Behind a robot's tool plate runs a greased ball screw, and it has to be hidden from dropped screws and fingers. The cover stays still while a saddle slides up and down around it.

All sizes are from the screw's axis at the lower end plate's underside; y points rearward.

- End plates: from z = 0 to 9.5 and from z = 320 to 339. Both are 97.6 mm wide, with front faces at y = -26.3. Each side has M3 threads at y = -16 and 10, at z = 4.8 and 329.5.
- Saddle: cheeks with inner faces at x = ±51, and a web whose front is at y = 21.5. It moves between z = 73 and 274.
- Tool plate: back face at y = -30.
- Bed: closes the rear between the end plates. It is 100 mm wide, and its side walls reach forward to y = 31.

There is no load beyond a touch. It is a visible face of the machine, and service staff take it off now and then. We build 200 a year.

The saddle reaches round the cover from behind, so the cover can only be a U that is open at the rear. It is bent from one piece of 1.21 mm DC01, laser-cut and powder-coated white, as it is in view.

Outside it measures 100.4 mm across, which with its powder leaves about 0.7 mm to each cheek. Its face is at y = -28, 2 mm behind the tool plate, and its sides end at y = 19.5, 2 mm short of the saddle's web. The height of 339 mm covers both end plates, so the ends are closed without extra bends.

Eight M3 screws enter from the sides through 3.4 mm holes. They sit at the end plates, above and below the saddle's travel, so their heads cannot meet the cheeks. With them out, the cover comes off forward once the tool plate is removed.

The odd 0.4 mm is for the powder. A cover of 100 mm is 97.58 mm wide inside, the same as the end plates, and some 0.07 mm of powder on each inner face makes it 0.14 mm too narrow. At 100.4 mm, about 0.26 mm of play is left over the end plates after coating.

The sheet alone doesn't keep out every finger and dropped screw. Above and below the saddle, a slot of 11.5 mm stays open on each side between the cover's edge and the bed's wall, because the saddle's web passes there, and the ball screw is less than 50 mm away. Each side therefore gets a bought strip brush, 308 mm long, glued inside the cover between the end plates after coating. Its bristles start 10 mm ahead of the rear edge, so that they can fold into the cover as the web passes, and reach 12 mm past the edge, onto the bed's wall. That stops dropped screws but not a finger that pushes, and the cover can't close a slot that the web needs. So a guard or light curtain round the robot must keep hands away while it runs; which of the two is for the lead engineer to choose.

The part in CadQuery (millimetres):

```python
"""Z cover."""

import cadquery as cq

THIN = 1.21
PLATE_10 = 9.53
PLATE_19 = 19.05
CLEAR = {3: 3.4, 4: 4.5, 5: 5.5, 6: 6.6, 8: 9}
MODULE_HALF = 50
Z_BOTTOM = 346
Z_TOP = 685
Z_COVER_Y = 490
Z_COVER_DEPTH = 47.5
SCREW_Y = 518
Z_COVER_SCREW_Y = (-16, 10)
COAT_PLAY = 0.2  # on each side, for the powder between cover and end plates

Z_COVER_SCREW_Z = (Z_BOTTOM + PLATE_10 / 2, Z_TOP - PLATE_19 / 2)


def block(half, front, back, height, r):
    """An upright block with its two front edges rounded."""
    return (
        cq.Workplane("XY")
        .center(0, (front + back) / 2)
        .rect(2 * half, back - front)
        .extrude(height)
        .edges("|Z and <Y")
        .fillet(r)
    )


def make_z_cover():
    """Origin: on the ball screw's axis, at its lower edge."""
    front, back = Z_COVER_Y - SCREW_Y, Z_COVER_Y + Z_COVER_DEPTH - SCREW_Y
    half = MODULE_HALF + COAT_PLAY
    height = Z_TOP - Z_BOTTOM
    # After coating, a strip brush is glued inside each side, 10 ahead of the rear edge.
    cover = block(half, front, back, height, 2 * THIN).cut(
        block(half - THIN, front + THIN, back, height, THIN)
    )
    screws = (
        cq.Workplane("YZ")
        .pushPoints([(y, z - Z_BOTTOM) for y in Z_COVER_SCREW_Y for z in Z_COVER_SCREW_Z])
        .circle(CLEAR[3] / 2)
        .extrude(half + 1, both=True)
    )
    return cover.cut(screws)


result = make_z_cover()
```
